Seal the rear hatch of a small tilting camera housing on a drone. Housing and hatch are nylon, and meet on flat faces.

Datum is the centre of the housing's face; x runs along the tilt axis, y across the face, and z into the housing. That face is 52 mm long in x and 35.7 mm wide, round an opening of 34 x 30 mm. The hatch's face is 34.6 mm wide, round a hollow of 34 x 28.7 mm. Two round stops on the hatch, 4.6 mm in diameter, hold the faces exactly 1 mm apart. They stand at (21.5, 9) and (-21.5, -9), and a small screw passes through each. These two screws are all that presses the hatch down, so the seal must be soft.

It has to keep rain and wet snow out from -25 to 40 °C, and survive the hatch being opened for service. We build 20 a year.

Two small screws can't press a hard seal tight all round, so I use soft closed-cell EPDM foam, which stays springy at -25 °C. At 1.5 mm thick in a 1 mm gap it is squeezed by a third. The stops set that figure, however hard the screws are turned.

The two faces differ slightly in width, so the outline splits the difference: 35 mm, between 34.6 and 35.7. The opening is 29 mm wide for the same reason, between 28.7 and 30. That leaves a 3 mm strip along each side, of which 2.3 mm lies between both faces and is squeezed: (34.6 - 30) / 2. In x the outline is the full 52 mm and the opening 34 mm, so the ends are 9 mm wide and have room for the stops.

The stops pass through 4.9 mm holes, with about 2 mm of foam on either side of each, so water that follows a screw meets foam before the opening. The outer corners are rounded by 4 mm.

A laser cuts it from sheet in one pass. The foam must be free of PVC and of neoprene, which is often blended into EPDM: under a laser both give off hydrogen chloride. The stops stand on one diagonal, so the gasket fits one way up only: the sheet is cut with its adhesive side up, to the outline as seen from +z. Stuck to the housing by an adhesive back, it stays in place when the hatch comes off.

CAD program (CadQuery, mm):

```python
"""Hatch gasket. z = 0 is its adhesive side, on the housing's face; the foam runs to -z, toward the hatch."""

import cadquery as cq

SLIP = 0.3
HEAD_W = 52
HEAD_WALL = 2.5
HEAD_ROOM = 34
HATCH_SCREWS = ((21.5, 9), (-21.5, -9))
HATCH_GASKET = (HEAD_W, 35, 4)
HATCH_GASKET_T = 1.5
HATCH_STOP_D = 4.6

width, height, corner_r = HATCH_GASKET

opening = (
    cq.Workplane("XY")
    .rect(HEAD_ROOM, height - 2 * HEAD_WALL - 1)
    .extrude(-HATCH_GASKET_T)
    .edges("|Z")
    .fillet(1)
)

gasket = (
    cq.Workplane("XY")
    .rect(width, height)
    .extrude(-HATCH_GASKET_T)
    .edges("|Z")
    .fillet(corner_r)
    .faces(">Z")
    .workplane(origin=(0, 0, 0))
    .pushPoints(HATCH_SCREWS)
    .hole(HATCH_STOP_D + SLIP)
    .cut(opening)
)

result = gasket
```
